Please design the holder for the forward-looking lidar in our guide robot; we need 120 a year. The lidar looks out through a window in the body, and has to keep its aim while the robot brakes and crosses floor joints.

It stands on a round aluminium deck, 3 mm thick and 240 mm in radius, which may be drilled. Measure from the deck's centre and its top face. The lidar's flat back must stand upright, 244 mm ahead of the centre, with its middle 59 mm up. The unit is 68 mm wide, 34 mm high and 28 mm deep, and weighs 60 g. Its back has two M3 threads, 44 mm apart on a level line, and between them a 10 × 8 mm socket for the lead. A circuit board fills the deck up to 210 mm ahead of the centre. Allow for jolts of 5 g.

The lidar's back lies 4 mm beyond the deck's edge, so the holder has to reach over it. A plain L does this: the foot runs back onto the deck, and the upright stands just outside the rim. It is laser-cut from 2 mm steel, bent once and zinc plated.

The foot ends 214 mm from the centre, 4 mm short of the circuit board. Two 4.5 mm holes take M4 screws, 21 mm behind the lidar's back and so well clear of the bend. The upright is 75 mm high and 64 mm wide, so it hides behind the 68 mm lidar. It has two 3.4 mm holes, 44 mm apart, and a 14 mm hole between them for the lead's plug.

A 5 g jolt on the lidar is 3 N, and on the upright's own 75 g it is 3.7 N at half its height. At the foot that gives 3 × 59 + 3.7 × 37.5 = 316 N mm, and 316/43 mm³ = 7 MPa, which is little for steel. The aim depends on the tilt. Even if that whole moment bent all 80 mm of sheet from the screws to the lidar, the stand would tilt it by only 316 × 80/(210,000 MPa × 43 mm⁴) = 0.0028 rad, or 0.16°. That is 3 mm at a distance of 1 m, so the aim should hold.

The model, in build123d:

```python
"""Sensor stand. The origin lies on the floor under the deck's centre, 213 mm below the deck's top face; the front is -y."""

from build123d import *

SIDES = (1, -1)
WINDOW_Z = 272
CLEAR = {3: 3.4, 4: 4.5, 5: 5.5, 6: 6.6, 8: 8.4, 10: 11}  # clearance holes
DECK_Z = 210
DECK_T = 3
DECK_TOP = DECK_Z + DECK_T
RANGE_Y = -244
RANGE_PITCH = 44
RANGE_WAY = 14
STAND_T, STAND_W, STAND_SCREW, STAND_END = 2, 64, -223, -214
CUT = Mode.SUBTRACT
FORWARD = Rot(90, 0, 0)


def holes(places, d, reach):
    """Round holes along z at these places, `reach` to either side of them."""
    with Locations(*places):
        Cylinder(d / 2, 2 * reach, mode=CUT)


def bent(line, t):
    """The section of a sheet that is bent square along a middle line, with an inside radius of one thickness."""
    points = [Vector(p) for p in line]
    ways = [(b - a).normalized() for a, b in zip(points, points[1:])]
    lefts = [Vector(-w.Y, w.X) * (t / 2) for w in ways]
    shifts = [lefts[0], *(a + b for a, b in zip(lefts, lefts[1:])), lefts[-1]]
    with BuildSketch() as flat:
        Polygon(*[p - s for p, s in zip(points, shifts)], *[p + s for p, s in zip(points, shifts)][::-1], align=None)
        for corner, before, after in zip(points[1:], ways, ways[1:]):
            for side, radius in ((1, t), (-1, 2 * t)):
                fillet(flat.vertices().sort_by_distance(corner + (after - before) * (side * t / 2))[0], radius)
    return flat.sketch


STAND_FEET = [(s * RANGE_PITCH / 2, STAND_SCREW) for s in SIDES]

foot, upright = DECK_TOP + STAND_T / 2, RANGE_Y + STAND_T / 2
with BuildPart() as stand:
    extrude(Plane.YZ * bent([(STAND_END, foot), (upright, foot), (upright, WINDOW_Z + 16)], STAND_T), STAND_W / 2, both=True)
    holes([(*p, foot) for p in STAND_FEET], CLEAR[4], STAND_T)
    holes([Pos(s * RANGE_PITCH / 2, upright, WINDOW_Z) * FORWARD for s in SIDES], CLEAR[3], STAND_T)
    holes([Pos(0, upright, WINDOW_Z) * FORWARD], RANGE_WAY, STAND_T)

result = stand.part
```
